A sweeping robot carries its lidar on a mast. The visible mast is only a plastic cover, and we need the upright inside it that holds everything up.

It stands on a steel foot plate, 100 × 84 × 6 mm, and carries a steel cap plate whose underside is 666 mm above the foot plate's top. Both can be welded, and both have a hole in the middle. A 3 mm lamp lead comes down through the cap and must leave on the rearward side, 85 mm above the foot plate, through a rubber grommet made for an 18 mm hole in 3 mm sheet. The cover is about 126 mm wide inside, the opening in the hood below it is 96 mm wide, and cable looms up to 6 mm thick climb beside the upright through both.

People grab the mast: allow 500 N sideways, 753 mm above the foot plate. Some rain gets in. 200 a year.

The post has to resist a pull from any side and carry a lead inside, which calls for a closed, square hollow section. I take standard 40 × 40 × 3 mm S235 box tube, sawn square to 666 mm and welded to both plates.

The moment at the foot is 500 N × 753 mm = 377 N m. The tube's section modulus is about 4,800 mm³, so the stress there is 78 MPa. The lead's hole weakens the rear wall: a fore-and-aft pull puts 334 N m on about 3,300 mm³ there, or 101 MPa against a yield of 235 MPa. A pull toward a corner is the worst, as the corners lie farther out: about 103 MPa at the foot and 115 MPa at the hole, still under half of the yield.

At 40 mm wide the tube leaves about 43 mm on each side in the cover and 28 mm in the hood's opening, enough for the looms. The lead runs down the 34 mm bore and leaves through one 18 mm hole in the rear wall, drilled before welding. The 3 mm wall suits the grommet. Water that enters runs down the bore and out through the foot plate's hole.

CAD program (CadQuery, mm):

```python
"""Mast post. z runs up from the floor, with the foot plate's top at 455; y runs rearward from the post's axis."""

import cadquery as cq


MAST_TOP = 1131
MAST_ROOF = 4
POST_SIZE = 40
DECK_TOP = 445
RAIL_WALL = 3
POST_FOOT = (100, 84, 6)
POST_SHIM = 4


def box_tube(width, height, start, end, wall=RAIL_WALL):
    plane = cq.Workplane("XY", origin=(0, 0, start))
    outer = plane.rect(width, height).extrude(end - start).edges("|Z").fillet(wall * 1.5)
    inner = plane.rect(width - 2 * wall, height - 2 * wall).extrude(end - start).edges("|Z").fillet(wall / 2)
    return outer.cut(inner)


POST_Z = (DECK_TOP + POST_SHIM + POST_FOOT[2], MAST_TOP - MAST_ROOF - POST_FOOT[2])
POST_LEAD_Z = 540

lead_hole = cq.Workplane("XZ", origin=(0, 0, POST_LEAD_Z)).circle(18 / 2).extrude(-POST_SIZE)
post = box_tube(POST_SIZE, POST_SIZE, *POST_Z).cut(lead_hole)

result = post
```
